A floor robot's dust bin and battery cover lie under a removable lid in its deck. Design that lid; 100,000 a year are needed.

Datum: the body's centre, y toward the rear, depth measured down from the deck's face.

- Recess: 2.5 mm deep, radius 116.3 mm about y = 6. Its front edge is an arc that curves into the lid, from (±88, -69.8) to (0, -54.3).
- The bin's cover touches the lid's underside at depth 2.5, over x ±56.8 and y -39 to 67. Foam under the bin pushes up with 7 N.
- Four windows go through the deck, each 2.8 mm in x and 10.3 mm in y. Their outer edges are at x ±63.2 (y = -14) and x ±56.2 (y = 94). Each ends in a free edge at depth 13, where these sizes hold; draft brings each side in by 0.1 mm at the recess's floor.
- A finger scoop 26 mm wide reaches 6 mm under the rear edge.
- It is opened weekly by hand, without tools, and its face is always in view.
- The mould may have two side slides.

The lid must hold against 7 N and still come off with a fingertip, so it snaps in and has no screws. It is moulded in ABS, which gives a good face and springs enough for hooks.

The plate is 2.5 mm thick, which fills the recess flush, and stays 0.3 mm clear all round. A 0.4 mm chamfer breaks the edge of the visible face.

Four hooks reach down through the windows. Each arm is 1.4 mm thick and tapers from 8 to 5.6 mm wide, so it can tilt out of its window when the rear edge is lifted first. The barb catches 0.5 mm under the free edge on a 45° ramp, so a pull releases it. The window's narrower top bends the arm by 0.6 mm. Over 11 mm this strains the root by 1.5 x 1.4 x 0.6 / 11² = 1.0 %, which ABS bears every week. Together the hooks hold an estimated 16 N.

The barbs all face outward, so one slide on each side frees two of them.

The model, in FreeCAD:

```python
"""Lid. z is the depth below the deck's face: the visible face lies at z = 0, and the hooks point to +z."""

import math
import FreeCAD as App
import Part
from FreeCAD import Vector

WALL = 2.5
DRAFT = 0.6
HOOK_T = 1.4
HOOK_W = (8, 5.6)
BARB = 0.7
BARB_W = 5.4
LID_R, LID_Y, LID_ARC, LID_HOOKS, LID_CATCH_Z = 116, 6, ((88, -69.5), (0, -54)), [(63, -14), (56, 94)], 13


def straight(points, direction):
    """A closed polygon, extruded."""
    return Part.Face(Part.makePolygon(points + points[:1])).extrude(direction)


def paired(*bodies):
    """Bodies of the right side and their mirror images."""
    return [*bodies, *(b.mirror(Vector(0, 0, 0), Vector(1, 0, 0)) for b in bodies)]


def barb(x, y, catch_z):
    """On a face at x. It catches 0.5 under an edge at catch_z by a ramp of 45 degrees, which lets go under a hand's pull."""
    side = [(-0.6, -0.3), (-0.1, -0.3), (BARB, 0.5), (BARB, 0.9), (-0.3, 2.8), (-0.6, 2.8)]
    return straight([Vector(x + out, y - BARB_W / 2, catch_z + up) for out, up in side], Vector(0, BARB_W, 0))


def hook(x, y, root_z, catch_z):
    """A tapered snap hook whose arm has its barbed face at x."""
    root, tip = (w / 2 for w in HOOK_W)
    low, high = root_z - 1, catch_z + 3
    inset = (high - low) * math.tan(math.radians(DRAFT))
    thickness = [(x - HOOK_T, low), (x, low), (x - inset, high), (x - HOOK_T + inset, high)]
    width = [(y - root, low), (y + root, low), (y + tip, high), (y - tip, high)]
    arm = straight([Vector(px, y - 2 * root, pz) for px, pz in thickness], Vector(0, 4 * root, 0))
    arm = arm.common(straight([Vector(x - 2 * HOOK_T, py, pz) for py, pz in width], Vector(2 * HOOK_T + 1, 0, 0)))
    return arm.fuse(barb(x, y, catch_z)).removeSplitter()


def lid_outline():
    (x, y), (_, crown) = LID_ARC
    r = (x * x + (crown - y) ** 2) / (2 * (crown - y))
    centre = crown - r
    # the corners, where the two circles meet
    corner_y = (LID_R ** 2 - r ** 2 - LID_Y ** 2 + centre ** 2) / (2 * (centre - LID_Y))
    corner_x = math.sqrt(LID_R ** 2 - (corner_y - LID_Y) ** 2)
    right, left = Vector(corner_x, corner_y, 0), Vector(-corner_x, corner_y, 0)
    rim = Part.Arc(right, Vector(0, LID_Y + LID_R, 0), left)
    hollow = Part.Arc(left, Vector(0, crown, 0), right)
    return Part.Face(Part.Wire([rim.toShape(), hollow.toShape()]))


lid = lid_outline().extrude(Vector(0, 0, WALL))
lid = lid.makeFillet(1.5, [e for e in lid.Edges if e.BoundBox.ZLength > WALL / 2])
lid = lid.makeChamfer(0.4, [e for e in lid.Edges if e.CenterOfMass.z < 0.01])
lid = lid.fuse(paired(*(hook(*place, WALL, LID_CATCH_Z) for place in LID_HOOKS))).removeSplitter()

result = lid
Part.show(result)
```
